Every motor must carry its ratings and serial number where a technician can read them for the life of the machine. The text and symbols take about 50 x 22 mm.

The place is the side of a black painted aluminium housing. There is a flat strip there, 39 mm wide and 144 mm long, with a groove along each edge. The plate's middle lies 72 mm from either end, on the strip's centre line. The housing may reach 110 °C and gets wiped down with oily rags. Nothing else touches the plate, and it carries no load. It must not need holes, because the wall behind it is part of the motor's sealing. Quantity: 12,000 a year.

Heat and oily rags would wear out a paper or film label, so the plate is metal. Aluminium 1050 blanks cleanly from thin strip and can be anodised, which gives a hard surface for the marking.

I make it 60 x 30 mm. That leaves 5 mm at the ends of the text and 4 mm above and below, and the plate stays 4.5 mm short of the groove on each side, so the whole back lies on the flat.

It is glued on, since holes are ruled out. At 0.5 mm it is stiff enough to handle without creasing and stands out very little from the housing. The corners have a 2 mm radius, so a rag doesn't catch and lift them. One stroke of a blanking die makes the whole outline.

CAD program (FreeCAD, mm):

```python
"""Rating plate."""

import FreeCAD as App
import Part
from FreeCAD import Vector

LABEL_L = 60
LABEL_W = 30
LABEL_T = 0.5

plate = Part.makeBox(LABEL_L, LABEL_W, LABEL_T, Vector(-LABEL_L / 2, -LABEL_W / 2, 0))
corners = [e for e in plate.Edges if abs(e.Vertexes[0].X - e.Vertexes[1].X) < 1e-6 and abs(e.Vertexes[0].Y - e.Vertexes[1].Y) < 1e-6]

result = plate.makeFillet(2, corners)
Part.show(result)
```
